- Job: one half of the skirt round a delivery robot's base. It slides in when it touches something and so trips a switch.
- Datum: the robot's centre line at floor level; "ahead" is toward this part's middle.
- Two sliding rods with M5 ends, 190 mm either side and 80 mm up, end 153 mm ahead. Each has a spring that pushes the part out with 8.5 N, rising to 16 N.
- Travel is 7 mm. It ends on a steel plate 74 to 78 mm up, whose edge is an arc of radius 251.5 mm centred 2 mm behind the datum, 36 degrees to each side.
- That plate must also carry the part's middle when a foot or a lifting hand presses on it.
- An anti-tip wheel, 50 mm in diameter and 15 mm wide, hangs under the plate's middle, with its axle 212 mm ahead and 29 mm up. Its fork is bolted to the plate over a width of 46 mm.
- The base shell above starts 94 mm up, with a radius of 251 mm. The part must still lead it ahead when pushed in.
- The skirt's other half starts 4 mm behind the datum.
- Steps of 10 mm pass underneath. Carpet, shoes and luggage.
- 3,000 a year.

A long, curved part with bosses and guides suits injection moulding, in ABS with a 3.5 mm wall. The skin has a radius of 255 mm, struck from a point 5 mm ahead of the datum. It therefore leads the shell by 9 mm, and still by 2 mm when pushed in. The inner face, at 251.5 mm, then lands along the plate's whole edge instead of at one point.

Two bosses take heat-set M5 inserts for the rods. Between them, six pairs of fingers reach about 13 mm inward, over and under the plate, with 0.4 to 0.7 mm of play. They slide freely, but take a foot's weight off the rods.

The lower edge tucks in to a radius of 243 mm, 22 mm above the floor. At full stroke its inside still clears the anti-tip wheel by about 1.2 mm. An inward rim near the top closes the view under the shell. The ends run out straight with 1 degree of draft and stop 4 mm short of the datum, so even a full stroke leaves 1 mm to the other half.

The part in CadQuery (millimetres):

```python
"""Bumper. Built round the centre of its own arc."""

import math
import cadquery as cq

WALL = 3.5  # shells and bumpers
DRAFT = 1
SKIRT_R, SKIRT_FOOT_R = 255, 243
SKIRT_Z0, SKIRT_KNEE_Z, SKIRT_Z1 = 22, 58, 92
SKIRT_CORNER = 110
BUMPER_LEAD = 5  # each half of the skirt stands so much further out along its stroke, 9 proud of the base in all
SKIRT = ((0, 2 * SKIRT_Z0 - SKIRT_KNEE_Z), (2 * SKIRT_FOOT_R - SKIRT_R, 2 * SKIRT_Z0 - SKIRT_KNEE_Z), (SKIRT_R, SKIRT_KNEE_Z), (SKIRT_R, 150), (0, 150))


def polar(r, bearing):
    return r * math.sin(math.radians(bearing)), -r * math.cos(math.radians(bearing))


INSERTS = {4: (5.6, 8.1, 10.5), 5: (6.4, 9.5, 12.6)}  # heat-set inserts: hole, length and boss
CHASSIS_T = 4
TIP_LIFT = 4
TIP_H = 70
NOSE_Z = TIP_LIFT + TIP_H
NOSE_TOP = NOSE_Z + CHASSIS_T
BUMPER_TRAVEL, BUMPER_GAP, BUMPER_BOSS_Y, BUMPER_RIBS = 7, 8, 153, (-76, -54, -32, 32, 54, 76)
BUMPER_END_Y = BUMPER_LEAD - BUMPER_GAP / 2
GUIDE_X = 190
GUIDE_Z = 80


def revolved(*rows):
    """A solid about z from an outline of (radius, height)."""
    return cq.Workplane("XZ").polyline(rows).close().revolve(360, (0, 0, 0), (0, 1, 0))


def form(inset=0):
    """The solid of the skirt's outline, or of the same outline set in by a wall."""
    points = [cq.Vector(x, z, 0) for x, z in SKIRT]
    normals = [cq.Vector(0, 0, 1).cross(b - a).normalized() for a, b in zip(points, points[1:])]
    moved = [p + (m + n) * (inset / (1 + m.dot(n))) for p, m, n in zip(points, normals[:1] + normals, normals + normals[-1:])]
    bottom, foot, knee, rim, top = moved
    slope, up = (knee - foot).normalized(), (rim - knee).normalized()
    reach = (SKIRT_CORNER - inset) * math.tan(slope.getAngle(up) / 2)
    arc_start, arc_end = knee - slope * reach, knee + up * reach
    return (
        cq.Workplane("XZ")
        .moveTo(bottom.x, bottom.y)
        .lineTo(foot.x, foot.y)
        .lineTo(arc_start.x, arc_start.y)
        .tangentArcPoint((arc_end.x, arc_end.y), relative=False)
        .lineTo(rim.x, rim.y)
        .lineTo(top.x, top.y)
        .close()
        .revolve(360, (0, 0, 0), (0, 1, 0))
    )


def block(x, y, z):
    """A box between three pairs of limits."""
    size = [max(v) - min(v) for v in (x, y, z)]
    return cq.Workplane("XY", origin=(min(x), min(y), min(z))).box(*size, centered=False)


def arc_band(r0, r1, start, end):
    """The part of a ring between two bearings."""
    middle = (start + end) / 2
    return (
        cq.Workplane("XY", origin=(0, 0, -50))
        .moveTo(*polar(r0, start))
        .threePointArc(polar(r0, middle), polar(r0, end))
        .lineTo(*polar(r1, end))
        .threePointArc(polar(r1, middle), polar(r1, start))
        .close()
        .extrude(250)
    )


ACROSS = (-300, 300)


def hoop_rib(radius, z, end):
    """Stiffens a half shell, and ends short of the seams."""
    root = radius - WALL
    rib = revolved((root - 7, z - 0.7), (root + 1, z - 1.05), (root + 1, z + 1.05), (root - 7, z + 0.7))
    return rib.intersect(block(ACROSS, (end * 60, end * 300), (0, 1000)))


def insert_boss(skin, spot, size=4):
    """A hollow boss from the rod's end forward to the wall, for a heat-set insert; both sides are drafted 1 in 100."""
    bore, length, d = INSERTS[size]
    return (
        cq.Workplane("XY", origin=spot)
        .polyline([(bore / 2, 0), (d / 2, 0), (d / 2 + 0.9, -90), (bore / 2 - 0.9, -90)])
        .close()
        .revolve(360, (0, 0, 0), (0, 1, 0))
        .cut(cq.Workplane("XZ", origin=spot).circle(bore / 2).extrude(length + 1))
        .intersect(skin)
    )


def bumper_rib(skin, x, face_z, way):
    """A finger over or under the nose plate, which takes a foot or a lifting hand off the rods."""
    wall_y = math.sqrt((SKIRT_R - WALL) ** 2 - x ** 2)
    back_y, front_y = wall_y - BUMPER_TRAVEL - 6, wall_y + 5
    return (
        cq.Workplane("XZ", origin=(0, -back_y, 0))
        .moveTo(x, face_z + way * (0.7 + 6 / 2))
        .rect(1.8, 6)
        .workplane(offset=front_y - back_y)
        .moveTo(x, face_z + way * (0.3 + 13 / 2))
        .rect(2.4, 13)
        .loft(combine=True)
        .intersect(skin)
    )


def run_out(round_solid):
    """The front half of a round solid, carried straight on at the draft to the bumper's ends."""
    half = round_solid.intersect(arc_band(100, 300, DRAFT - 90, 90 - DRAFT))
    for end in half.faces(">Y").vals():
        half = half.union(cq.Workplane(obj=cq.Solid.extrudeLinear(end, end.normalAt() * (2 * BUMPER_LEAD))))
    return half.intersect(block(ACROSS, (-300, BUMPER_END_Y), (0, 200)))


# Both edges slope, for draft, from a flat land on which the mould parts
edges = revolved((SKIRT_FOOT_R - WALL - 8, SKIRT_Z0), (SKIRT_FOOT_R - 2, SKIRT_Z0), (SKIRT_FOOT_R - WALL + 24, SKIRT_Z0 + 3),
                 (SKIRT_R + 8, SKIRT_Z1 - 2), (SKIRT_R - 2, SKIRT_Z1), (SKIRT_R - 24, SKIRT_Z1))
ring = form().cut(form(WALL)).intersect(edges)

skin = form(WALL / 2)
part = run_out(ring)
part = part.union(hoop_rib(SKIRT_R + 1, SKIRT_Z1 - 2.5, -1))  # also closes the gap under the base shell
for side in (1, -1):
    part = part.union(insert_boss(skin, (side * GUIDE_X, BUMPER_LEAD - BUMPER_BOSS_Y, GUIDE_Z), 5))
for x in BUMPER_RIBS:
    for z, way in ((NOSE_Z, -1), (NOSE_TOP, 1)):
        part = part.union(bumper_rib(skin, x, z, way))

result = part
```
